This link joins a robot's elbow to its wrist. Datum: the elbow axis; x to the rear, y to the right, z up. Three nested steel shafts run along x at y = 0, z = 250.

- Elbow gear unit: face y = −182, 300 mm pilot, 18 M12 on 324. Its motor enters from +y: face y = −78, 114.3 spigot, four M12 on 200.
- Wrist gear unit: face x = −988, 192 pilot, 16 M8 on 209, behind a 250 × 15 seal at x = −1,045. An 85 × 8 seal round the shaft closes its grease room at x = −946. A read head for the wrist's scale screws in from above, M8 × 1 at x = −1,022.
- Rear gear case: face x = 95. From the shaft line (y, z): M10 at (−85, 0), (56, ±124), (124, ±84); 8 mm dowels at (90, ±102). A 90 × 10 bearing and an 85 × 8 seal sit there; the shaft is located at the front.
- Upper arm: the angle between it and this link runs from 17 to 247°. At 248° a 50 × 32 × 6 rubber pad on the hub meets its lug, which lies 204 to 240 from the elbow axis and reaches in to y = −140. Folding in, the link stops on its flank.

It carries the wrist, 110 kg at x = −1,330, and 270 kg at x = −1,810. Weight here costs payload. Cable brackets will follow your surface. Coolant, 0 to 45 °C, 300 a year.

Weight decides the material: aluminium A356, sand-cast with cores, as the link must be hollow for the shafts and 300 a year won't pay for a die.

The body is a tube round the shaft line with walls of 11 to 13 mm. A keel below it deepens toward the elbow, where the moment is largest and the load has to come down 250 mm to the hub. At x = −665 the moment is 2,650 × 1.145 + 1,080 × 0.665 = 3.8 kN·m. The tube alone, 246 mm over 222, takes that at 8 MPa, so stiffness governs.

Threads in aluminium are deep: 27 mm for the elbow's M12 and 21 for the wrist's M8.

From the wrist's gear unit to the rear bearing, the casting grows about 0.3 mm more than the steel shaft over 25 K. The rear bearing's seat is therefore 10.8 mm deep for a 10 mm ring. Seats and joint faces are milled, and the outside is painted.

The model, in CadQuery:

```python
"""Forearm."""

import math
import cadquery as cq

ELBOW_RISE = 250
FOREARM = 1275
PX, NX, PY, NY, PZ, NZ = (1, 0, 0), (-1, 0, 0), (0, 1, 0), (0, -1, 0), (0, 0, 1), (0, 0, -1)
PITCH = {6: 1, 8: 1.25, 10: 1.5, 12: 1.75}
LEAD_IN = 1
FLOAT = 0.8
TOOLING_D, TOOLING_SINK = 8, 6


def facing(origin, way, x=None):
    """The plane at origin that looks along way."""
    way = cq.Vector(way)
    return cq.Plane(origin, x or (PY if abs(way.x) > 0.999 else cq.Vector(PX) - way * way.x), way)


def level(z, x=0, y=0):
    return facing((x, y, z), PZ)


def side(y, x=0, z=0):
    """Drawn in x and z; it looks to the near side."""
    return facing((x, y, z), NY)


def station(x, y=0, z=0):
    """Drawn in y and z; it looks to the rear."""
    return facing((x, y, z), PX)


def flipped(plane, rise=0):
    """The plane turned over, at a height above where it was."""
    return cq.Plane(plane.origin + plane.zDir * rise, plane.xDir, plane.zDir * -1)


def polar(radius, angle, x=0, y=0):
    return x + radius * math.cos(math.radians(angle)), y + radius * math.sin(math.radians(angle))


def evenly(count, first=0):
    return tuple(first + 360 * k / count for k in range(count))


def ring(pcd, angles):
    return [polar(pcd / 2, a) for a in angles]


def both(half):
    """An outline from its half on the +y side."""
    return [*((x, -y) for x, y in half), *reversed(half)]


def box(x0, x1, y0, y1):
    return [(x0, y0), (x1, y0), (x1, y1), (x0, y1)]


def holes(plane, points, d, depth, kind="plain", pitch=None):
    """A pattern of equal holes; kind: plain, blind, tap or ream"""
    return [plane.toWorldCoords(p) for p in points], plane.zDir, d, depth, kind, pitch


def sinks(pattern, d):
    """Room below a milled face for the heads of the screws that hold the casting, at these holes' mouths"""
    at, way = pattern[:2]
    return at, way, d, TOOLING_SINK, "blind", None


def grease_port(plane, depth, points=((0, 0),)):
    """Each gear room has two or more: one is filled while another vents"""
    return holes(plane, points, 10, depth, "tap", pitch=1)


def zero_mark(at, way):
    """The marks on two neighbouring links line up at their axis's zero, and so tell the motor's turn when it is mastered"""
    return holes(facing(at, way), [(0, 0)], 3, 2, "blind")


def radial(angle, *points):
    """Points given along and across the radius at that angle."""
    c, s = polar(1, angle)
    return [(x * c - y * s, x * s + y * c) for x, y in points]


def earth_hole(plane):
    """For a bonding wire's own screw"""
    return holes(plane, [(0, 0)], 6, 14, "tap")


RED3 = dict(flange_d=372, flange_to=93, case_pcd=324, case_angles=evenly(18), case_m=12, pilot_d=300)
RED4 = dict(flange_to=41, case_pcd=209, case_angles=evenly(16, 11.25), case_m=8, pilot_d=192, length=80)
PIN_D = 8
CASE3 = facing((0, -275, 0), PY)
CASE4 = station(246 - FOREARM, 0, ELBOW_RISE)
MEDIUM = dict(spigot=114.3, pcd=200, m=12)
CORNERS = evenly(4, 45)


def motor_holes(motor, mount, depth):
    return holes(flipped(mount), ring(motor["pcd"], CORNERS), motor["m"], depth, "tap")


def case_threads(red, case, depth):
    return holes(flipped(case, red["flange_to"]), ring(red["case_pcd"], red["case_angles"]), red["case_m"], depth, "tap")


B6814 = (70, 90, 10)
SHAFT_SEAL = (70, 85, 8)
NOSE_SEAL = (220, 250, 15)
ELBOW_TRAVEL = (17, 247)
OVERRUN = 1
STOP_PAD = (50, 32, 6)
CLAMP_PITCH = 82
CLAMP_SCREWS = [(-CLAMP_PITCH / 2, 0), (CLAMP_PITCH / 2, 0)]
ELBOW_LUG_HALF = 6
NOSE_X, REAR_X = -1045, 95
ROLL_HEAD_X = NOSE_X + 23
FORE_ROWS = [(NOSE_X, 134, 0, 245, 131), (-950, 132, -1, 244, 128), (-855, 128, -4, 240, 122), (-760, 125, -10, 230, 112), (-665, 123, -20, 214, 97), (-570, 123, -32, 190, 83), (-475, 124, -45, 152, 72),
             (-380, 126, -57, 97, 64), (-285, 127, -65, 32, 56), (-190, 127, -71, -36, 51), (-95, 127, -77, -104, 45), (0, 127, -81, -125, 41), (REAR_X - 8, 127, -82, -100, 40)]
NOSE_PADS = [(radial(90, *both([(96, 90), (142, 58)])), 69), (radial(-90, *both([(126, 28), (141, 24)])), 40)]  # above and below the nose: outline, length
FORE_WALL, FORE_ROOM = 12, (-930, 70)
ELBOW_HUB_R, ELBOW_FACE, ELBOW_BACK = 192, -182, -112
HUB_PAD = box(-178, -114, -36, 36)  # the forearm stands on it while its nose is milled
ELBOW_STOP_ANGLE = 180 + ELBOW_TRAVEL[1] + OVERRUN + ELBOW_LUG_HALF
ELBOW_STOP = [(180, STOP_PAD[2]), (228, STOP_PAD[2]), (226, 28), (172, 64)]
ELBOW_STOP_Y = (-177, -116)
FLARE = [(-106, [(-500, 240), (-250, 10), (-10, 110), (30, 285), (-170, 305)], 44), (-136, [(-325, 185), (-180, 78), (-56, 138), (-66, 285), (-190, 280)], 30),
         (ELBOW_FACE + 2, [(-244, 146), (-150, 105), (-85, 165), (-125, 268), (-200, 250)], 14)]  # y, outline, corner radius
FLARE_ROOM, FLARE_ROOM_Y = [(-258, 175), (-178, 108), (-104, 165), (-114, 260), (-192, 254)], (-143, -95)
ELBOW_MOUNT, MOTOR_BAY_R, MOTOR_PAD_D = facing((0, -78, 0), NY), 126, 218
GEAR_CASE_OUTLINE, REAR_FLANGE_T = both([(-100, 155), (42, 155), (172, 72)]), 25
REAR = station(REAR_X, 0, ELBOW_RISE)
GEAR_CASE_SCREWS, GEAR_CASE_PINS = [(-85, 0), *both([(56, 124), (124, 84)])], both([(90, 102)])
POSTS, POST_D = [(-960, 414), (-562, 414), (-203, 428)], 30
SADDLE_BOSS = side(-133, -750, 207)
ELBOW_BRACKET_ANGLE = 122
ELBOW_BRACKET_AT = facing((0, ELBOW_FACE + 2, 0), NY, side(0).toWorldCoords(polar(-1, ELBOW_BRACKET_ANGLE)))
ELBOW_POST_R = 250
ELBOW_BRACKET_SCREWS = [(-ELBOW_POST_R, -10), (-ELBOW_POST_R, 10)]
HARNESS_BRACKET_AT, HARNESS_BRACKET_SCREWS = facing((0, ELBOW_FACE + 2, 0), NY, NX), [(214, -152), (186, -178)]
MOTOR_CLAMP, CLIP_AT, OUTLET_AT = (facing((x, *polar(r, a, 0, ELBOW_RISE)), (0, *polar(1, a))) for x, r, a in ((-10, 131, 35), (-300, 136, 60), (-270, 172, 0)))
OUTLET_SCREWS = [(-24, 0), (-56, 0)]
NOSE_GREASE = facing((-955, 0, ELBOW_RISE - 136), NZ)
# stepped bores, each under its plane: (diameter, depth) from the mouth inward
FORE_SEATS = dict(
    elbow=(flipped(CASE3, RED3["flange_to"]), [(RED3["pilot_d"], 42)]),
    elbow_motor=(flipped(ELBOW_MOUNT), [(MEDIUM["spigot"], 25)]),
    nose=(facing((NOSE_X, 0, ELBOW_RISE), NX), [(NOSE_SEAL[1], NOSE_SEAL[2]), (242, 57), (RED4["pilot_d"], 72)]),
    nose_seal=(flipped(CASE4, RED4["length"] + 3), [(SHAFT_SEAL[1], SHAFT_SEAL[2])]),
    rear=(REAR, [(B6814[1], B6814[2] + FLOAT), (SHAFT_SEAL[1], 26)]),  # the wrist's gear unit alone locates the outer steel shaft, as the aluminium grows more when warm
)
FORE_HOLES = dict(
    elbow=case_threads(RED3, CASE3, 27),
    elbow_motor=motor_holes(MEDIUM, ELBOW_MOUNT, 23),
    nose=case_threads(RED4, CASE4, 21),
    gear_case=holes(REAR, GEAR_CASE_SCREWS, 10, 29, "tap"),
    pins=holes(REAR, GEAR_CASE_PINS, PIN_D, 10, "ream"),
    saddle=holes(level(POSTS[0][1]), [(x, y) for x, z in POSTS[:2] for y in (-40, 40)], 8, 16, "tap"),
    equipment=holes(level(POSTS[2][1]), both([(POSTS[2][0], 28)]), 12, 20, "tap"),
    saddle_side=holes(SADDLE_BOSS, [(0, 0)], 8, 16, "tap"),
    cap_bracket=holes(ELBOW_BRACKET_AT, ELBOW_BRACKET_SCREWS, 10, 28, "tap"),
    harness_bracket=holes(HARNESS_BRACKET_AT, HARNESS_BRACKET_SCREWS, 8, 16, "tap"),
    clip=holes(CLIP_AT, [(0, 0)], 8, 16, "tap"),
    outlet=holes(OUTLET_AT, OUTLET_SCREWS, 8, 16, "tap"),
    clamp=holes(MOTOR_CLAMP, CLAMP_SCREWS, 6, 12, "tap"),
    read_head=holes(level(ELBOW_RISE + 142, ROLL_HEAD_X), [(0, 0)], 8, 24, "tap", pitch=1),
    nose_grease=grease_port(NOSE_GREASE, 42),
    nose_vent=grease_port(facing((-955, 134, ELBOW_RISE), PY), 38),
    elbow_zero=zero_mark((ELBOW_HUB_R + 4, HUB_PAD[0][0] + 10, 0), PX),
    roll_zero=zero_mark((NOSE_X + 16, 0, ELBOW_RISE - 141), NZ),
    elbow_grease=grease_port(flipped(ELBOW_MOUNT), 65, [(100, 0), (-100, 0)]),
    earth=earth_hole(facing((REAR_X - REAR_FLANGE_T / 2, GEAR_CASE_OUTLINE[2][0], ELBOW_RISE - 24), PY)),
    elbow_tooling=holes(side(ELBOW_FACE), ring(354, (256, 286, 316, 346)), TOOLING_D, 90),
    rear_tooling=holes(REAR, [(-82, 139), (-86, 108), (108, -97), *both([(155, 51)])], TOOLING_D, REAR_FLANGE_T + 2),
)
FORE_HOLES |= {f"{name}_sinks": sinks(FORE_HOLES[name], d=22 if "elbow" in name else 20) for name in ("elbow_tooling", "rear_tooling")}


def outline(points, radius=0):
    sketch = cq.Sketch().polygon([*points, points[0]])
    return sketch.vertices().fillet(radius).reset() if radius else sketch


def prism(plane, points, height, radius=0):
    """An outline raised from its plane."""
    return cq.Workplane(plane).placeSketch(outline(points, radius)).extrude(height)


def turned(profile, plane):
    """A profile of (radius, height) revolved about the plane's normal."""
    upright = cq.Plane(plane.origin, plane.xDir, plane.yDir * -1)
    return cq.Workplane(upright).polyline(profile).close().revolve(360, (0, 0), (0, 1))


def cylinder(d, start, end, plane):
    return cq.Workplane(plane).workplane(offset=start).circle(d / 2).extrude(end - start)


def boss(plane, d, height, draft=12):
    """A cone that stands up to the plane."""
    return turned([(0, 0), (d / 2 - 2, 0), (d / 2, -2), (d / 2 + height * math.tan(math.radians(draft)), -height), (0, -height)], plane)


def seat_section(steps):
    section, top = [(0, 0)], 0
    for d, depth in steps:
        section += [(d / 2 + LEAD_IN, -top), (d / 2, -top - LEAD_IN), (d / 2, -depth)]
        top = depth
    return [*section, (0, -top)]


def drilled(d, depth, kind, pitch):
    """Diameter and depth that the drill cuts for these holes."""
    if kind == "tap":
        pitch = pitch or PITCH[d]
        return round(d - pitch, 2), depth + 3 * pitch
    if kind == "ream":
        return d - (0.15 if d < 13 else 0.25), depth + 0.6
    return d, depth


def drills(at, way, d, depth, kind, pitch):
    """What is cut away for one pattern of holes."""
    drill_d, drill_depth = drilled(d, depth, kind, pitch)
    section = [(0, 0), (d / 2, 0), (d / 2, -depth)]
    if drill_depth > depth:
        section += [(drill_d / 2, -depth), (drill_d / 2, -drill_depth)]
    section.append((0, -drill_depth - 0.3 * drill_d * (kind in ("blind", "ream"))))
    hole = turned(section, level(0)).val()
    return cq.Compound.makeCompound([hole.moved(cq.Location(facing(p, way))) for p in at])


def tangents(radius, keel_y, keel_z, keel_r):
    """The angle of the way from the tube's centre to the keel's, and the angle from it to where their tangents touch."""
    y, z = keel_y, keel_z - ELBOW_RISE
    return math.degrees(math.atan2(z, y)), math.degrees(math.acos((radius - keel_r) / math.hypot(y, z)))


def fore_section(x, radius, keel_y, keel_z, keel_r):
    down, spread = tangents(radius, keel_y, keel_z, keel_r)
    far, near = down + spread, down - spread
    top, keel = (0, ELBOW_RISE), (keel_y, keel_z)
    return (
        cq.Workplane(station(x))
        .moveTo(*polar(radius, far, *top))
        .threePointArc(polar(radius, down + 180, *top), polar(radius, near, *top))
        .lineTo(*polar(keel_r, near, *keel))
        .threePointArc(polar(keel_r, down, *keel), polar(keel_r, far, *keel))
        .close()
        .val()
    )


def keel_room(x, radius, keel_y, keel_z, keel_r):
    down, spread = tangents(radius, keel_y, keel_z, keel_r)
    corners = [polar(radius - FORE_WALL - 3, down + a, 0, ELBOW_RISE) for a in (spread, -spread)]
    corners += [polar(keel_r - FORE_WALL, down + spread * k / 2, keel_y, keel_z) for k in range(-2, 3)]
    return cq.Wire.makePolygon([cq.Vector(x, y, z) for y, z in corners], close=True)


def flare_section(y, points, radius):
    face = cq.Face.makeFromWires(cq.Wire.makePolygon([cq.Vector(x, y, z) for x, z in points], close=True))
    return face.fillet2D(radius, face.Vertices()).outerWire()


def equipment_post():
    x, top = POSTS[2]
    height = top - ELBOW_RISE - 105
    draft = height * math.tan(math.radians(4))
    foot = cq.Sketch().rect(40, 96).vertices().fillet(14).reset()
    head = cq.Sketch().rect(40 - 2 * draft, 96 - 2 * draft).vertices().fillet(14).reset()
    return cq.Workplane(level(ELBOW_RISE + 105, x)).placeSketch(foot, head.moved(cq.Location((0, 0, height)))).loft(ruled=True)


def fore_outside():
    seat = RED3["flange_d"] / 2 + 1
    hub = turned([(0, ELBOW_FACE), (seat, ELBOW_FACE), (seat, ELBOW_FACE + 2), (ELBOW_HUB_R - 2, ELBOW_FACE + 2), (ELBOW_HUB_R, ELBOW_FACE + 6), (ELBOW_HUB_R + 2, ELBOW_BACK - 12), (ELBOW_HUB_R - 10, ELBOW_BACK), (0, ELBOW_BACK)], facing((0, 0, 0), PY))
    flare = cq.Workplane(obj=cq.Solid.makeLoft([flare_section(*row) for row in FLARE]))
    motor_bay = turned([(0, -5), (MOTOR_BAY_R + 8, -5), (MOTOR_BAY_R + 12, 190), (0, 190)], flipped(ELBOW_MOUNT))
    rear_flange = prism(REAR, GEAR_CASE_OUTLINE, -REAR_FLANGE_T, 16).cut(cylinder(2 * MOTOR_BAY_R + 10, -250, 0, ELBOW_MOUNT))
    body = (
        cq.Workplane(obj=cq.Solid.makeLoft([fore_section(*row) for row in FORE_ROWS]))
        .union(hub)
        .union(prism(station(ELBOW_HUB_R + 4), HUB_PAD, -22, 5))
        .union(prism(side(ELBOW_STOP_Y[1]), radial(ELBOW_STOP_ANGLE, *ELBOW_STOP), ELBOW_STOP_Y[1] - ELBOW_STOP_Y[0]))
        .union(flare)
        .cut(motor_bay)
        .union(rear_flange)
        .union(cylinder(MOTOR_PAD_D, 0, 40, ELBOW_MOUNT))
        .union(equipment_post())
    )
    for x, top in POSTS[:2]:
        for y in (-40, 40):
            body = body.union(boss(level(top, x, y), POST_D, top - ELBOW_RISE - 102, 4))
    for plane in (SADDLE_BOSS, CLIP_AT):
        body = body.union(boss(plane, 28, 22))
    body = body.union(prism(OUTLET_AT, [(-72, 0), (-69, -14), (-11, -14), (-8, 0), (-11, 14), (-69, 14)], -52))
    body = body.union(prism(MOTOR_CLAMP, box(-52, 52, -22, 22), -10, 6))
    for points, length in NOSE_PADS:
        body = body.union(prism(station(NOSE_X + 1, 0, ELBOW_RISE), points, length, 3))
    return body.union(boss(NOSE_GREASE, 30, 12))


def fore_room():
    """The hollow between the nose's bulkhead and the rear wall, and the reducers' grease rooms"""
    return (
        turned([(0, NOSE_X), *((radius - FORE_WALL, x) for x, radius, *keel in FORE_ROWS[::4]), (0, FORE_ROWS[-1][0])], station(0, 0, ELBOW_RISE))
        .union(cq.Workplane(obj=cq.Solid.makeLoft([keel_room(*row) for row in FORE_ROWS[4:]], True)))
        .intersect(prism(side(200), box(*FORE_ROOM, -300, 500), 400))
        .cut(turned([(0, -80), (MOTOR_BAY_R + 20, -80), (MOTOR_BAY_R + 26, 220), (0, 220)], flipped(ELBOW_MOUNT)))
        .cut(prism(side(200), box(-120, 200, -300, 0), 400))
        .union(prism(side(FLARE_ROOM_Y[1]), FLARE_ROOM, FLARE_ROOM_Y[1] - FLARE_ROOM_Y[0], 16))
        .union(turned([(0, 24), (84, 24), (90, 50), (130, 50), (134, 66), (0, 66)], ELBOW_MOUNT))
        .union(cylinder(RED4["pilot_d"] + 4, 56, RED4["length"] + 3, CASE4))
        .union(cylinder(SHAFT_SEAL[0] + 7, RED4["length"], RED4["length"] + 30, CASE4))
    )


part = fore_outside().cut(fore_room())
for plane, steps in FORE_SEATS.values():
    part = part.cut(turned(seat_section(steps), plane))
for pattern in FORE_HOLES.values():
    part = part.cut(cq.Workplane(obj=drills(*pattern)))

result = part
```
